A force-sensing grip surrounds one leg of a handlebar and is held off that leg at its top and bottom, each time from a steel clamp whose flat back lies 21 mm from the leg's axis, 24 mm long and 40 mm wide. What is needed is the link from clamp to grip, 80 a year: the grip's end fittings each take two M4 screws parallel to the leg, 54 mm from its axis and 16 mm apart, and the upper fitting's face lies level with the clamp's end. The hand loads the grip with up to 200 N along the leg, which reaches the upper link 30 mm from the axis, and the clamp's own screws sit in notches that start 6.5 mm from its end and must stay clear.

The link can be a flat tongue: a 41 x 30 mm rectangle of S355, laser-cut and welded on edge to the clamp's back, level with the clamp's end. No bend is needed, because the grip's screws run parallel to the leg.

Thickness is bounded from both sides. The notches begin 6.5 mm up, so 5 mm plate leaves 1.5 mm for the weld. The notches on this side hold only the screws' tips; the key goes in from the clamp's other half. For strength, the load acts 24 mm from the screws, giving 200 x 24 = 4.8 N m. Across the two 4.5 mm holes, 21 mm of width remains, and the stress is 55 MPa. At 3 mm it would be 150 MPa.

The tongue ends 8 mm beyond the holes, with 4 mm corner radii, as it sits close to the operator's fingers. The same piece serves top and bottom.

The part in CadQuery (millimetres):

```python
"""Grip bracket."""

import cadquery as cq

CLEAR = {3: 3.4, 4: 4.5, 5: 5.5, 6: 6.6, 8: 9}
CLAMP_BACK = 21
SENSOR_TAIL = 62
GRIP_BRACKET_T = 5
GRIP_SCREWS = [(-54, -8), (-54, 8)]
REFLECTOR_W = 30

bracket = (
    cq.Workplane("XY", origin=(-CLAMP_BACK, 0, 0))
    .box(SENSOR_TAIL - CLAMP_BACK, REFLECTOR_W, GRIP_BRACKET_T, centered=(False, True, False))
    .translate((CLAMP_BACK - SENSOR_TAIL, 0, 0))
    .edges("|Z and <X")
    .fillet(4)
)
screw_holes = (
    cq.Workplane("XY")
    .pushPoints(GRIP_SCREWS)
    .circle(CLEAR[4] / 2)
    .extrude(GRIP_BRACKET_T)
)

result = bracket.cut(screw_holes)
```
